An acetal crown gear with 30 downward teeth of module 0.4 (20° pressure angle) drives this pinion, which turns a small crosswise wheel under a toy robot 1.875 times as fast as the crown. Taking the crown's upright axis as zero and measuring outward along the pinion's shaft, the crown's teeth lie from 5.7 to 6.6 mm, the 2 mm knurled steel shaft begins at 4.9 mm, and a bearing wall stands at 9.8 mm, against which the pinion must take thrust with 0.3 mm of play. The shaft lies 3.2 mm below the crown's pitch plane at the mesh and slopes down 3.7° outward; an axle of 2 mm crosses at zero. Stall torque is 5.8 mN m, and 50,000 are wanted a year.

The speed ratio fixes 30/1.875 = 16 teeth, and module 0.4 gives a pitch radius of 3.2 mm, which matches the shaft's distance from the pitch plane. PA6 is chosen as a partner unlike the crown's acetal, to limit wear.

The toothed part runs from 4.0 to 8.2 mm, well past the crown's teeth on both sides. Neither the 0.3 mm of play nor the slope can take it out of mesh, and it stays more than 2 mm clear of the crossing axle.

A plain hub, 3.8 mm across, carries on for 1.3 mm and stops 0.3 mm short of the bearing wall. It takes the thrust, so the teeth never rub there.

The bore is 1.94 mm wide and 4.6 deep, closed by 0.9 mm at the inner end. Pressing until the shaft bottoms sets the pinion's place. All teeth and the bore lie along one direction of draw, so a plain two-part injection mould makes it.

CAD program (build123d, mm):

```python
"""Turning pinion.

z = 0 is its toothed inner end, 4.0 mm out from the crown's axis, and z runs outward along the shaft.
The constants ending in _Y are places in the robot, where the crown's axis is at -30.
"""

import math
from build123d import *

RIB = 1.2
PRESS_D = 1.94
HUB_D = 3.8
LEAD_IN = 0.3
BORE_FLOOR = 0.9  # closes the bore of a gear or hub at a shaft's end, and stops it when it is pressed on
TURN_PLAY = 0.3
TURN_PINION_Y, TURN_HUB_Y = -26, 1.9
PRESSURE_ANGLE, THINNING = 20, 0.15  # each tooth is thinned by this share of the module
CROWN_MODULE = 0.4
PINION_W = 4.2
TURN_PINION_TEETH = 16
MOTOR_Y = -19
TURN_BEARINGS_Y = (MOTOR_Y - RIB / 2, TURN_HUB_Y - TURN_PLAY - RIB / 2)
TURN_PINION_L = TURN_BEARINGS_Y[0] - RIB / 2 - TURN_PLAY - TURN_PINION_Y
SIDES = (1, -1)


def level(z):
    return Plane.XY.offset(z)


def discs(z, places, diameter):
    """Level circles at some places."""
    with BuildSketch(level(z)) as sketch:
        with Locations(*places):
            Circle(diameter / 2)
    return sketch.sketch


def section(*corners):
    """The half section of a round piece, as radius and height."""
    with BuildSketch(Plane.XZ) as sketch:
        Polygon(*corners, align=None)
    return sketch.sketch


def blind_bore(diameter, mouth, floor):
    """The half section of a blind bore with a lead-in."""
    r, inward = diameter / 2, math.copysign(LEAD_IN, floor - mouth)
    return section((0, mouth), (r + LEAD_IN, mouth), (r, mouth + inward), (r, floor), (0, floor))


def gear_outline(z, module, teeth, shift=0, phase=0):
    """Involute teeth at a height, the first of them phase degrees from +x."""
    pressure, pitch_r = math.radians(PRESSURE_ANGLE), module * teeth / 2
    base, root, tip = pitch_r * math.cos(pressure), pitch_r - module * (1.25 - shift), pitch_r + module * (1 + shift)
    foot = max(base, root + 0.05)

    def flank(tooth, radius, side):
        roll = math.acos(base / max(radius, base))
        half = (math.pi / 2 + 2 * shift * math.tan(pressure) - THINNING) / teeth + math.tan(pressure) - pressure - math.tan(roll) + roll
        angle = math.radians(phase) + 2 * math.pi * tooth / teeth + side * half
        return radius * math.cos(angle), radius * math.sin(angle)

    with BuildSketch(level(z)) as sketch:
        with BuildLine():
            for k in range(teeth):
                for side in SIDES:
                    ThreePointArc(*[flank(k, r, side) for r in (foot, (foot + tip) / 2, tip)])
                Line(flank(k, tip, -1), flank(k, tip, 1))
                Polyline(flank(k, foot, 1), flank(k, root, 1), flank(k + 1, root, -1), flank(k + 1, foot, -1))
        make_face()
    return sketch.sketch


# Its hub runs against the bearing wall
with BuildPart() as pinion:
    extrude(gear_outline(0, CROWN_MODULE, TURN_PINION_TEETH), PINION_W)
    extrude(discs(PINION_W, [(0, 0)], HUB_D), TURN_PINION_L - PINION_W)
    revolve(blind_bore(PRESS_D, TURN_PINION_L, BORE_FLOOR), mode=Mode.SUBTRACT)

result = pinion.part
```
